Behind the brush roller of a robot vacuum, dirt that the bristles throw back has to be stopped and led up into the airflow. The strip that does this sits in a groove along the rear edge of the suction mouth. The groove is 178.5 mm long, about 1.9 mm wide at its opening and 1.8 mm at its end, and 3.7 mm deep. It opens downward, 5 mm above the floor. The roller sweeps a radius of 19.7 mm about an axis 20.1 mm ahead of the groove's middle and 19 mm above the floor. The strip must pass over joints and rug edges without marking the floor. 60,000 are made a year.

One cross-section does the whole job, so I extrude it in TPE and cut it to 178.1 mm, which leaves 0.4 mm in the groove's length. No mould is needed.

The stem is 2 mm wide and 3.6 mm tall. It is squeezed by 0.1 to 0.2 mm in the groove, and glue secures it. A shoulder on each side stops it at the guard's face.

Below that, a blade slopes forward and down at 34 degrees, and its tip ends 0.6 mm above the floor. It catches what flies back from the roller, yet doesn't drag on a smooth floor. Its thickness falls from about 1.3 mm at the root to 0.9 mm at the tip, so it bends near the tip when it meets a joint. The tip stays about 4 mm clear of the bristles.

The model, in build123d:

```python
"""Guard lip. z = 0 is the guard's face, 5 mm above the floor; y = 0 is the groove's middle, and -y points forward."""

import math
from build123d import *

DRAFT = 1
MOUTH_X = (-86.5, 94)
ALONG_X = Plane.YZ  # sketches in y and z, drawn out along x


def outline(points):
    """A polygon; a third number rounds that corner."""
    with BuildSketch() as shape:
        Polygon(*[p[:2] for p in points], align=None)
        for p in points:
            if len(p) > 2 and p[2]:
                fillet(shape.vertices().sort_by_distance((p[0], p[1], 0))[0], p[2])
    return shape.sketch


def prism(sketch, span, taper=DRAFT, mode=Mode.ADD, on=Plane.XY):
    """Draws a sketch out over span = (from, to). It has its sizes at the start and narrows by taper; a negative taper widens it."""
    way, solids = math.copysign(1, span[1] - span[0]), []
    for face in sketch.faces():
        solid = Solid.extrude(Pos(0, 0, span[0]) * face, (0, 0, span[1] - span[0]))
        if taper:
            flanks = [f for f in solid.faces() if f.bounding_box().size.Z > 1e-3]
            solid = solid.draft(flanks, Plane((0, 0, span[0]), z_dir=(0, 0, way)), taper)
        solids.append(on.location * solid)
    add(solids, mode=mode)


LIP = [(-1, 3.6), (1, 3.6), (1, 0), (1.6, 0), (1.6, -0.9), (-3.6, -4.4), (-4.2, -3.7), (-1.2, -1.2), (-1.2, 0), (-1, 0)]

with BuildPart() as lip:
    prism(outline(LIP), (MOUTH_X[0] + 0.2, MOUTH_X[1] - 2.2), 0, on=ALONG_X)

result = lip.part
```
